This part insulates a heating stack from the metal tube that is pressed onto it.

- Stack: 19 x 3.5 mm in section, corners rounded to 0.5 mm. The live electrodes in it are 102 mm long, with 6 mm weld tabs at the lower end.
- Tube: 127 mm long. It ends 8 mm above the electrodes. It stands in an unearthed metal body that people can touch, so the insulation must be reinforced: 240 V working, 3 kV for one minute.
- 150 W passes through its two broad faces, from plates at up to 220 °C.
- It is squeezed at about 0.5 MPa for life.
- Yearly need: 20,000.

Heat wants the insulation thin; 3 kV and reinforced insulation want more than one layer. Polyimide film meets both and stands the temperature. Four turns of 0.05 mm are wound straight onto the stack, 0.2 mm in all, so that a pinhole in one turn is covered by the others.

At an assumed 0.4 W/mK, over 2 x 15 x 96 mm of plate face, the film costs 0.0002/(0.4 x 0.00288) = 0.17 K/W, or 26 K at 150 W. A thicker wrap would raise that in proportion.

It is as long as the tube, 127 mm. That leaves 8 mm of film beyond the electrodes at the top and 11 mm beyond the tabs below as creepage distance. The film follows the stack's 0.5 mm corners, so it isn't creased.

The part in CadQuery (millimetres):

```python
"""Insulating wrap. Reinforced insulation: four turns of heat-conducting polyimide film."""

import cadquery as cq

BODY_L = 135
PTC_T = 2.5
ELECTRODE_T = 0.5
FRAME_W = 19
WRAP_T = 0.2
WRAP_R = 0.5
STACK_T = PTC_T + 2 * ELECTRODE_T
SEAL_T = 4
CORE_L = BODY_L - 2 * SEAL_T

core = (
    cq.Workplane("XY")
    .rect(FRAME_W, STACK_T)
    .extrude(CORE_L)
    .edges("|Z")
    .fillet(WRAP_R)
)

wrap = (
    cq.Workplane("XY")
    .rect(FRAME_W + 2 * WRAP_T, STACK_T + 2 * WRAP_T)
    .extrude(CORE_L)
    .edges("|Z")
    .fillet(WRAP_R + WRAP_T)
    .cut(core)
)

result = wrap
```
